A rolling cupboard door hangs from above, and its lower edge needs something to keep it from swinging. That's this part: one per chest, 1,500 a year, on show in a bedroom.

It fixes to the front of a wooden batten 1,136 mm long and 25 mm high. From the batten's centre, 6 mm screws go in at 0 and ±550 mm. The batten's lower front edge is cut back 8 mm deep and 7 mm high, out to ±520 mm.

Two nylon shoes on the door, each 5 mm thick, hook up into that space. They reach 5.5 mm above the batten's lower edge and must run freely along it. The door's back passes 15 mm in front of the batten.

If someone tugs the door, one shoe can pull outwards on the rail with 100 N anywhere along its travel.

A straight steel bar over the front of the cut-back makes the slot by itself, so nothing needs bending or milling. The part is S235 flat bar, 25 × 4 mm and 1,136 mm long, matching the batten. It's cut, drilled and powder coated black.

The worst tug comes midway between two screws, 550 mm apart. Taken as a simple beam, the bar bows 12 mm at 206 MPa and springs back, since the steel yields at 235. At 3 mm thick it would stay bent. The shoe moves out with the bar, so it stays hooked.

With its lower edge level with the batten's, the bar overlaps the shoes by 5.5 mm. The 8 mm slot gives each shoe 1.5 mm a side.

Three 6.6 mm holes take the screws. The outer two are 18 mm from the ends, clear of the shoes' run.

The model, in OpenSCAD:

```openscad
// Guide rail.

$fn = 96;

BAR_L = 1136;
BAR_H = 25;
BAR_T = 4;
END_SCREW_X = 550;
BAR_CLEAR = 6.6;
BAR_SCREWS = [-END_SCREW_X, 0, END_SCREW_X];

module guide_rail() {
    rotate([-90, 0, 0])
        linear_extrude(height = BAR_T)
            difference() {
                square([BAR_L, BAR_H], center = true);
                for (x = BAR_SCREWS)
                    translate([x, 0])
                        circle(d = BAR_CLEAR);
            }
}

guide_rail();
```
